Under a sliding carriage plate hangs a cheek that carries one guide block of a lifting column. Measure x outward from the carriage's middle and depth from its underside. The carriage plate ends at x = 45 and offers M8 screws at x = -28, 0 and 28 and slip holes for 6 mm pins at ±14. The block, 47 mm wide, is centred at x = 61, depth 35, with M5 threads on a 38 × 30 mm pattern, 38 along x. A drive plate bears on the end at x = -37 with M5 screws at depths 29 and 56, and a hose bracket needs M6 threads at x = 98, depths 19 and 51. The column's stops land on the top and bottom edges at x = 61, with about 540 N at most. Its sideways swing puts 21 N·m on the cheek. Twelve a year.

Most of the block sits outside the carriage plate's edge, so the cheek has to reach out from under it as a stiff bracket. I mill it from 16 mm 6061 plate, 144 mm long and 71 mm deep.

The thickness comes from the top edge, which takes three M8 threads, 15 mm deep, with 4 mm of metal each side, and two pressed pins. Between the outer screws, 56 mm apart, the 21 N·m is a pull of 375 N. The upper stop's 540 N lands 89 mm out from the inner screw and adds 540 × 89 / 56 = 858 N to the outer one, about 1.2 kN in all; an M8 screw holds over ten times that. The pins keep the block square to the carriage when the plate is refitted.

The block's M5 screws sink into counterbores in the outer face, which leaves 10.5 mm under their heads. The inner face stays plain for the block.

Beyond the carriage plate the top edge drops by 4 mm to a flat ledge, where the column's upper stop lands. The lower stop meets the straight bottom edge. The inner end has two M5 threads for the drive plate.

CAD program (FreeCAD, mm):

```python
"""Side plate B. x is the brief's; y points up and is 24 at the carriage plate's underside, so depth = 24 - y. The outer face is at z = -8."""

import FreeCAD as App
import Part
from FreeCAD import Vector

UP = Vector(0, 0, 1)
REAR = Vector(0, 1, 0)
IN = Vector(-1, 0, 0)
PITCH = {3: 0.5, 4: 0.7, 5: 0.8, 6: 1, 8: 1.25, 10: 1.5}
CLEAR = {3: 3.4, 4: 4.5, 5: 5.5, 6: 6.6, 8: 9, 10: 11, 14: 14.5, 25: 25.5, 32: 32.5}
COUNTERBORE = {5: (9.5, 5.5), 6: (11, 6.5), 8: (14, 8.5)}  # across, deep
DOWEL = 6
DOWEL_HOLE = 16
PRESS = 0.02  # twice the scatter of pin and reamer
DOWEL_SEAT = DOWEL - PRESS
BLOCK_H = 24
BLOCK_HOLES = [(a, b) for a in (-15, 15) for b in (-19, 19)]  # along and across the rail
CARRIAGE_W = 90
COLUMN_U = 61
SIDE_T = 16
SIDE_END = 107
SIDE_LOW = -47
SIDE_STEP = 47
SIDE_LEDGE = 20
SIDE_SCREWS, SIDE_DOWELS, SIDE_THREAD = (-28, 0, 28), (-14, 14), 15
LIFT_BLOCK_Z, HOLDER_U, HOLDER_SCREWS, LEDGE_HOLE_U, LEDGE_THREAD = -11, 98, (5, -27), 84, 6
DRIVE_T = 8
DRIVE_SIDE_Z = (-5, -32)
DRIVE_THREAD = 10
DRIVE_U = DRIVE_T - CARRIAGE_W / 2


def prism(corners, start, end):
    """Extrudes an outline through corners (x, y) or (x, y, radius) between two heights."""
    points = [Vector(c[0], c[1], start) for c in corners]
    wire = Part.makePolygon(points + [points[0]])
    solid = Part.Face(wire).extrude(Vector(0, 0, end - start))
    for x, y, radius in (c for c in corners if len(c) > 2):
        middle = Vector(x, y, (start + end) / 2)
        edges = [e for e in solid.Edges if e.CenterOfMass.distanceToPoint(middle) < 1e-3]
        solid = solid.makeFillet(radius, edges)
    return solid


def bore(point, way, d, depth):
    """A flat-bottomed hole down from point, in a face that looks that way."""
    return Part.makeCylinder(d / 2, depth, point, way * -1)


def tapped(point, way, d, depth):
    """A blind thread, drilled three pitches deeper."""
    return [bore(point, way, d, depth), bore(point, way, d - PITCH[d], depth + 3 * PITCH[d])]


def counterbored(point, way, d):
    across, deep = COUNTERBORE[d]
    return [bore(point, way, CLEAR[d], SIDE_T), bore(point, way, across, deep)]


SIDE_OUTLINE = [(DRIVE_U, SIDE_LOW), (SIDE_END, SIDE_LOW, 2), (SIDE_END, SIDE_LEDGE, 2), (SIDE_STEP + 2 * (BLOCK_H - SIDE_LEDGE), SIDE_LEDGE, 8), (SIDE_STEP, BLOCK_H), (DRIVE_U, BLOCK_H)]
LIFT_BLOCK_SCREWS = [(COLUMN_U + b, LIFT_BLOCK_Z + a) for a, b in BLOCK_HOLES]


def make_side_plate_a():
    plate = prism(SIDE_OUTLINE, -SIDE_T / 2, SIDE_T / 2)
    holes = []
    for x, y in LIFT_BLOCK_SCREWS:
        holes += counterbored(Vector(x, y, SIDE_T / 2), UP, 5)
    for z in HOLDER_SCREWS:
        holes.append(bore(Vector(HOLDER_U, z, SIDE_T / 2), UP, 6, SIDE_T))
    for u in SIDE_SCREWS:
        holes += tapped(Vector(u, BLOCK_H, 0), REAR, 8, SIDE_THREAD)
    for u in SIDE_DOWELS:
        holes.append(bore(Vector(u, BLOCK_H, 0), REAR, DOWEL_SEAT, DOWEL_HOLE))
    holes += tapped(Vector(LEDGE_HOLE_U, SIDE_LEDGE, 0), REAR, 4, LEDGE_THREAD)
    for z in DRIVE_SIDE_Z:
        holes += tapped(Vector(DRIVE_U, z, 0), IN, 5, DRIVE_THREAD)
    return plate.cut(holes).removeSplitter()


plate = make_side_plate_a().mirror(Vector(0, 0, 0), UP)

result = plate
Part.show(result)
```
